A bumper frame runs round the nose of a driverless tow tractor. This piece bridges its right front corner, between the side rail and the front rail. Lengths run along its centreline from the joint with the side rail.

- Both neighbouring rails are 50.8 mm wide and 38.1 mm high, and the outline should run on unbroken.
- In plan the frame turns 29 degrees at the side rail and 61 degrees at the front rail. The two joints are 196.6 mm apart.
- A lip plate is held from below at 137 mm, 7.1 mm outside the centreline, through a 6.6 mm hole.
- A lip bracket lies on the outer face with 6.6 mm holes at 64 and 94 mm, 17 mm above the underside.
- Worst load: the vehicle drives against an obstacle with 1.75 kN at mid-length.
- 120 a year, indoors.

To carry on the neighbours' outline I saw this piece from the same section, 50.8 × 38.1 mm S235 tube. Each joint's angle is shared equally, so the ends are mitred at 14.5 and 30.5 degrees and the cut faces match for welding.

The 6.35 mm wall is chosen for the screws. It takes M6 threads about one diameter long directly, so no nuts have to be placed inside a closed tube. One thread is in the underside and two are in the outer face.

Strength then comes with plenty in hand. With 1.75 kN at the middle of a 196.6 mm span the bending moment is 86 N m. At a bracket's screw hole the section's modulus is about 9,700 mm³, so the stress is near 9 MPa.

The model, in CadQuery:

```python
"""Right corner rail."""

import math
import cadquery as cq

SIDES = (-1, 1)  # right, left


def tan(degrees):
    return math.tan(math.radians(degrees))


BODY_X = 272
CHEEK_Y, NOSE_Y, CHEEK_ANGLE = -28, -180, 29
NOSE_X = BODY_X - (CHEEK_Y - NOSE_Y) * tan(CHEEK_ANGLE)
FLOOR_Z = 57  # height of the rail's underside above the floor
BUMPER_W, BUMPER_H, BUMPER_WALL, BUMPER_R = 50.8, 38.1, 6.35, 7
BUMPER_GAP = 1.5
BUMPER_MID = BUMPER_GAP + BUMPER_W / 2
LIP_SCREW_OUT = 34
LIP_SCREW_S = 130
LIP_BRACKET_S = 72
LIP_BRACKET_PITCH = 30
LIP_BRACKET_Z = 74


def nose_plan(out):
    """The two corners of the nose's plan on +X, this far outside the skin."""
    return [(BODY_X + out, CHEEK_Y - out * tan(CHEEK_ANGLE / 2)), (NOSE_X + out * tan(45 - CHEEK_ANGLE / 2), NOSE_Y - out)]


CORNER_RAIL_L = math.dist(*nose_plan(BUMPER_MID))
CORNER_RAIL_START = BUMPER_MID * tan(CHEEK_ANGLE / 2)  # how far the rail's middle line begins before the slanting face of the vehicle's nose, from which LIP_SCREW_S and LIP_BRACKET_S count
BUMPER_TUBE = (BUMPER_W, BUMPER_H, BUMPER_WALL, BUMPER_R)
CORNER_RAIL = {s: (CORNER_RAIL_L, -s * CHEEK_ANGLE / 2, s * (45 - CHEEK_ANGLE / 2)) for s in SIDES}


def mitred_tube(width, height, wall, radius, length, start=0, end=0):
    """Tube along X from the origin. A positive mitre makes the +Y side longer at the far end and shorter at the near end; a negative one does the reverse."""
    blank = cq.Workplane("YZ", origin=(-width, 0, 0))
    outside = blank.rect(width, height).extrude(length + 2 * width).edges("|X").fillet(radius)
    inside = (
        blank.rect(width - 2 * wall, height - 2 * wall)
        .extrude(length + 2 * width)
        .edges("|X")
        .fillet(radius - wall)
    )
    plan = (
        cq.Workplane("XY")
        .polyline([
            (-width * tan(start), -width),
            (length - width * tan(end), -width),
            (length + width * tan(end), width),
            (width * tan(start), width),
        ])
        .close()
        .extrude(height, both=True)
    )
    return outside.cut(inside).intersect(plan)


side = -1

lip_screw_hole = (
    cq.Workplane("XY", origin=(CORNER_RAIL_START + LIP_SCREW_S, side * (LIP_SCREW_OUT - BUMPER_MID), -BUMPER_H / 2))
    .circle(3)  # M6
    .extrude(BUMPER_WALL + 1)
)
lip_bracket_holes = (
    cq.Workplane("XZ", origin=(0, side * BUMPER_W / 2, 0))
    .pushPoints([(CORNER_RAIL_START + LIP_BRACKET_S + s * LIP_BRACKET_PITCH / 2, LIP_BRACKET_Z - FLOOR_Z - BUMPER_H / 2) for s in SIDES])
    .circle(3)  # M6
    .extrude(side * (BUMPER_WALL + 1))
)

rail = mitred_tube(*BUMPER_TUBE, *CORNER_RAIL[side]).cut(lip_screw_hole).cut(lip_bracket_holes)

result = rail
```
